- Ends a telescoping leg of a garden stand, on lawn or paving.
- Datum: the leg tube's lower end.
- Tube: six-sided, 16 mm wide, 15.5 mm deep, 1 mm wall, with a 4 mm hole in each flat side, 8 mm up.
- With the leg pushed in, a lock body comes to rest on the foot 17 mm up. The lock's opening is 16.4 mm wide.
- The leg leans 30.5° from upright in use, lower end outward.
- Load: 100 N along the leg.
- It must stay on when pulled out of mud, must not scratch paving, and must let water out of the tube.
- Sun, water, fertiliser.
- 150,000 a year.

EPDM rubber stands sun and water, grips paving and can be stretched over the tube, so the foot needs no glue or screw. It is compression moulded, which suits thick walls and small undercuts.

The socket is 17 mm deep and 0.5 mm smaller than the tube on every side. Two inward pips snap into the tube's holes and hold against the pull of mud. They end flush with the tube's inside.

The top is 22 mm across, wider than the lock's opening, so it serves as the stop. The foot flares to a 29 mm sole, which spreads the load on soft ground. About 7 mm of rubber lies under the tube's end, and a 2.5 mm hole through it drains the leg.

The sole is tilted 14° to the leg. That leaves 16.5° to level ground, so on paving the foot bears on its inner edge, which is rounded by 2 mm.

The model, in CadQuery:

```python
"""Foot, its top on z = 0: the tube's lower end, the datum, lies at z = -17. x points outward, z up the leg."""

from math import radians, sqrt, tan
import cadquery as cq

LEG_W, LEG_BACK, LEG_KNEE, LEG_BEVEL, LEG_CORNER = 24, 11.5, 4, 30, 1.5
FACE_R = 16.5
FACE_X = -4.5
TUBE_WALL, STEP = 1, 2  # each stage lies one step inside the last
PIP_D = 4
FOOT_D, FOOT_L, SOLE_D, SOLE_TILT, SOLE_OUT, SOLE_EDGE = 22, 22, 29, 14, 1.5, 2
FOOT_FLARE = [(0, 0), (0.35, 0.08), (0.7, 0.42), (1, 1)]  # share of the length, share of the flare
FOOT_SOCKET, FOOT_GRIP, FOOT_PIP_UP, DRAIN_D = 17, 0.5, 8, 2.5  # the rubber is stretched over the tube by the grip, a side


def section(inset):
    """The six-sided leg profile, that far inside the upper tube's."""
    side, back, r = LEG_W / 2 - inset, LEG_BACK - inset, FACE_R - inset
    knee = LEG_KNEE - inset * tan(radians(LEG_BEVEL / 2))
    shoulder, flat = FACE_X + sqrt(r**2 - side**2), side - (back - knee) * tan(radians(LEG_BEVEL))
    points = [(shoulder, side), (-knee, side), (-back, flat)]
    return (
        cq.Workplane("XY")
        .polyline(points + [(x, -y) for x, y in reversed(points)])
        .threePointArc((FACE_X + r, 0), (shoulder, side))
        .close()
    )


rings = [
    cq.Workplane("XY")
    .transformed(rotate=(0, SOLE_TILT * share, 0), offset=(SOLE_OUT * flare, 0, -FOOT_L * share))
    .circle((FOOT_D + (SOLE_D - FOOT_D) * flare) / 2)
    .val()
    for share, flare in FOOT_FLARE
]

sole = (
    cq.Workplane("XY")
    .transformed(rotate=(0, SOLE_TILT, 0), offset=(SOLE_OUT, 0, -FOOT_L))
    .circle(SOLE_D / 2)
    .extrude(-SOLE_EDGE - 0.5)
    .faces("<Z")
    .edges()
    .fillet(SOLE_EDGE)
)

socket = section(2 * STEP + FOOT_GRIP).extrude(-FOOT_SOCKET).edges("|Z").fillet(LEG_CORNER)
drain = cq.Workplane("XY").circle(DRAIN_D / 2).extrude(1.5 * FOOT_L, both=True)  # lets water out of the leg

# two pips snap into the tube's holes
pip = (
    cq.Workplane("XZ", origin=(0, 0, FOOT_PIP_UP - FOOT_SOCKET))
    .workplane(offset=LEG_W / 2 - 2 * STEP - TUBE_WALL - FOOT_GRIP)
    .circle(PIP_D / 2)
    .extrude(TUBE_WALL + FOOT_GRIP)
)

foot = (
    cq.Workplane(obj=cq.Solid.makeLoft(rings))
    .union(sole)
    .cut(socket)
    .cut(drain)
    .union(pip)
    .union(pip.mirror("XZ"))
)

result = foot
```
